Please design the middle gear of a two-stage drive in a food processor's lid. It takes power from the crank's gear low down and passes it to the tool's gear above. Heights are from the table.

The crank's gear has 41 teeth, shifted -0.25 modules, 36.25 mm away, from 88 to 98 mm. The tool's gear has 22 teeth, unshifted, 38.75 mm away, from 99 to 109. Both are module 1.25, 20°. The crank's shaft, 17 mm thick, passes your upper teeth. The tool must make 4.4 turns to one of the crank.

Below, you turn on a fixed pin, 12 mm at height 86 and 11.7 at its top, 99, which carries your weight. Above, a 12.3 mm bearing starts at 101.9 in a boss 16 mm across that comes down from the roof.

In a jam the lower teeth take 150 N and the upper ones 64 N. Greased, 240 rpm, 100,000 a year.

The centre distances leave 17 teeth below and 40 above, which gives 41/17 × 40/22 = 4.39. I mould both as one piece in acetal, with a central gate. The wheel lies in one half of the mould and the pinion in the other.

The pinion is shifted +0.25 modules. That thickens its roots and matches the minus shift of its partner, so the centre distance stays. In a jam it sees 150 / (10 × 1.25 × 0.36) = 33 MPa, about half of acetal's yield. Its 12.3 mm bore leaves 3 mm of wall under the teeth.

The wheel is dished from above down to a 2.5 mm web. That evens out the wall and makes room for the roof's bearing boss, which drops inside the rim round my 12 mm stub. The wheel's tips pass the crank's shaft with about 1.6 mm to spare. The stub is hollow against sinking.

CAD program (CadQuery, mm):

```python
"""Compound gear."""

from math import acos, cos, degrees, pi, radians, sin, tan
import cadquery as cq

WALL = 2.2
DRAFT = 0.6
PLAY = 0.3
MODULE, PRESSURE, THINNING, FACE, WEB = 1.25, 20, 0.04, 10, 2.5
PINION_T = 17
WHEEL_T = 40
SHIFT = 0.25
LOW_Z = 88
HIGH_Z = 99
STUB_Z = 113
JOURNAL_D = 12


def polar(r, angle):
    return r * cos(radians(angle)), r * sin(radians(angle))


def lean(height, angle=DRAFT):
    return height * tan(radians(angle))


def peg(d, root, tip, draft=DRAFT):
    """A round boss or hole of diameter d at the height root, drafted toward the height tip."""
    height = abs(tip - root)
    direction = cq.Vector(0, 0, 1 if tip > root else -1)
    cone = cq.Solid.makeCone(d / 2, d / 2 - lean(height, draft), height, cq.Vector(0, 0, root), direction)
    return cq.Workplane(obj=cone)


def teeth(count, shift=0.0):
    """An involute wheel with rounded roots, one tooth on +x."""
    pitch = MODULE * count / 2
    step = 360 / count

    def flank(height, side, turn):
        r = pitch + (height + shift) * MODULE
        angles = radians(PRESSURE), acos(min(1, pitch * cos(radians(PRESSURE)) / r))
        thickness = MODULE * (pi / 2 + 2 * lean(shift, PRESSURE)) - THINNING
        half = thickness / (2 * pitch) + tan(angles[0]) - angles[0] - tan(angles[1]) + angles[1]
        return polar(r, side * degrees(half) + turn)

    outline = cq.Workplane("XY", origin=(0, 0, HIGH_Z)).moveTo(*flank(-1, -1, 0))
    for k in range(count):
        turn = k * step
        outline = (
            outline.threePointArc(flank(-0.5, -1, turn), flank(-0.2, -1, turn))
            .threePointArc(flank(0.4, -1, turn), flank(1, -1, turn))
            .lineTo(*flank(1, 1, turn))
            .threePointArc(flank(0.4, 1, turn), flank(-0.2, 1, turn))
            .threePointArc(flank(-0.5, 1, turn), flank(-1, 1, turn))
            .threePointArc(
                polar(pitch + (shift - 1.3) * MODULE, turn + step / 2),
                flank(-1, -1, turn + step),
            )
        )
    return outline.close()


def inside_rim(count):
    return MODULE * (count - 2.6) - 2 * 2.6


def make_compound_gear():
    pinion = (
        teeth(PINION_T, SHIFT)
        .extrude(HIGH_Z - LOW_Z + 0.5, taper=DRAFT)
        .mirror("XY", (0, 0, HIGH_Z))
    )
    wheel = teeth(WHEEL_T).extrude(FACE, taper=DRAFT)
    return (
        pinion.union(wheel)
        .cut(peg(inside_rim(WHEEL_T), HIGH_Z + FACE, HIGH_Z + WEB))
        .union(peg(JOURNAL_D, HIGH_Z + WEB, STUB_Z))
        .edges(">Z")
        .chamfer(0.6)
        .cut(peg(JOURNAL_D + PLAY, LOW_Z - 0.5, HIGH_Z))
        .cut(peg(JOURNAL_D - 2 * WALL, HIGH_Z, STUB_Z - WALL))
        # the inside corners that run all round on the web
        .edges("%CIRCLE")
        .filter(lambda e: abs(e.Center().z - (HIGH_Z + WEB)) < 1e-3)
        .fillet(0.6)
    )


result = make_compound_gear()
```
